A rescue robot's inspection arm turns on an upright post. Its gear must slip when something knocks the arm, so that the worm drive survives. This part is the friction lining, one on each face of the gear.

- The steel gear has flat faces and a 36 mm bore, and turns on a 36 mm round boss.
- A flange below and a pressure plate above, both at least 54 mm across, clamp gear and linings together.
- A disc spring presses the stack with 1,570 N.
- The gear should slip at about 21 N m.
- Each lining has 1.2 mm of height. The stack's length is fixed, and at that thickness the spring has only 0.35 mm left before it is flat.
- It runs dry, indoors, and slips only now and then.
- Four are needed a year.

The slip torque settles the ring's width. With 54 mm outside and 36.3 mm inside, the mean radius is 22.6 mm. Two faces at 1,570 N and a friction of 0.3 give 2 × 1,570 × 0.0226 × 0.3 = 21 N m.

Phenolic laminate suits dry rubbing on metal and comes as thin flat sheet. A plain ring can be routed from it and deburred, which is all that four a year deserve. It should not be laser-cut: the resin chars and gives off harmful fumes. The pressure is low: 1,570 N on 1,255 mm² is 1.3 MPa.

The outside matches the flange, so the whole face works. The bore is 0.3 mm larger than the boss, which centres the ring without gripping it. At 1.2 mm thick it fills the height allowed, and so keeps the spring at its 1,570 N. It needs no holes or tabs, because it may slip on either of its faces.

CAD program (OpenSCAD, mm):

```openscad
// Yaw disc.

$fn = 96;

YAW_HUB_D = 36;
YAW_FLANGE_D = 54;
YAW_DISC_T = 1.2;

module flat_ring(outside, inside, thickness) {
    linear_extrude(thickness)
        difference() {
            circle(d = outside);
            circle(d = inside);
        }
}

module yaw_disc() {
    flat_ring(YAW_FLANGE_D, YAW_HUB_D + 0.3, YAW_DISC_T);
}

yaw_disc();
```
